In a shaking machine two arms take about 4 J from the drive shaft and give it back, twice in every turn. At 1,800 rpm this wheel must store at least 8 J, so that the belt sees little of it. The torque between shaft and wheel reverses at about 4 N m, and the seat must not fret loose.

Datum: the shaft's axis and the wheel's underside. The shaft tapers 1:10 and is to seat the wheel where it measures 11.24 mm at the underside; its taper ends at a height of 19. A key, 3 mm wide and 12 long, is centred at height 10; its outer face is 6.3 mm from the axis. An M8 lock nut on a 16 mm washer presses from above with about 4.4 kN, at height 20. Screw heads stand 45 mm from the axis and rise above the underside. The space is dry and closed. Build 400 a year.

Stored energy grows with the fourth power of the radius, so I go as wide as the screw heads allow and keep the wheel thin. At 80 mm across it clears them by 5 mm. With 20 mm of S235 it weighs 0.78 kg and has ½ × 0.78 × 0.04² = 0.00062 kg m². At 1,800 rpm that is 11 J.

Plain mild steel is enough, since the rim runs at only 7.5 m/s. The wheel is turned all over, its rims chamfered 1 mm, and zinc plated.

The bore matches the shaft's taper. A straight bore would need play to go on, and reversing torque would work at that play. Drawn up with 4.4 kN, at a friction of 0.15, the taper holds about 17 N m by itself. The 3 mm keyway, broached right through, reaches 6.5 mm from the axis and leaves 0.2 mm over the key, so that the taper alone centres the wheel.

The part in FreeCAD (millimetres):

```python
"""Flywheel."""

import FreeCAD as App
import Part
from FreeCAD import Vector

AXIS_Z = 94
ARM_H = 30
MAIN_BEARING = (12, 28, 8)
MAIN_FLANGE = (30.5, 2)
MAIN_JOURNAL = MAIN_BEARING[0] + 0.005
FLOAT = 0.5
SHIM = (12, 18, 1)
BRIDGE_Z = AXIS_Z + ARM_H / 2 + FLOAT + MAIN_FLANGE[1] + SHIM[2]
BRIDGE_T = 10
FLYWHEEL_D, FLYWHEEL_T, FLYWHEEL_Z = 80, 20, BRIDGE_Z + BRIDGE_T + 3  # it takes the arms' reversing torque off the belt
TAPER = 1 / 10
DRAW_UP = 0.2
KEY_W = 3
KEYWAY = 6.5


def turned(*outline):
    """A body of revolution about z, from its (radius, z) corners."""
    points = [Vector(r, 0, z) for r, z in outline]
    profile = Part.Face(Part.makePolygon(points + points[:1]))
    return profile.revolve(Vector(0, 0, 0), Vector(0, 0, 1), 360)


SHOULDER_HIGH = BRIDGE_Z - FLOAT - MAIN_FLANGE[1] - AXIS_Z
JOURNAL_HIGH = SHOULDER_HIGH + MAIN_BEARING[2]


def taper(z):
    """The radius of the flywheel's seat at a height of the shaft."""
    return (MAIN_JOURNAL - TAPER * (z - JOURNAL_HIGH)) / 2


FLYWHEEL_BORE = [(taper(FLYWHEEL_Z + DRAW_UP - AXIS_Z + z), z) for z in (0, FLYWHEEL_T)]

part = turned(*FLYWHEEL_BORE, (FLYWHEEL_D / 2, FLYWHEEL_T), (FLYWHEEL_D / 2, 0))
rims = [e for e in part.Edges if isinstance(e.Curve, Part.Circle) and abs(e.Curve.Radius - FLYWHEEL_D / 2) < 0.001]
part = part.makeChamfer(1, rims)
part = part.cut(Part.makeBox(KEYWAY, KEY_W, FLYWHEEL_T, Vector(0, -KEY_W / 2, 0)))

result = part
Part.show(result)
```
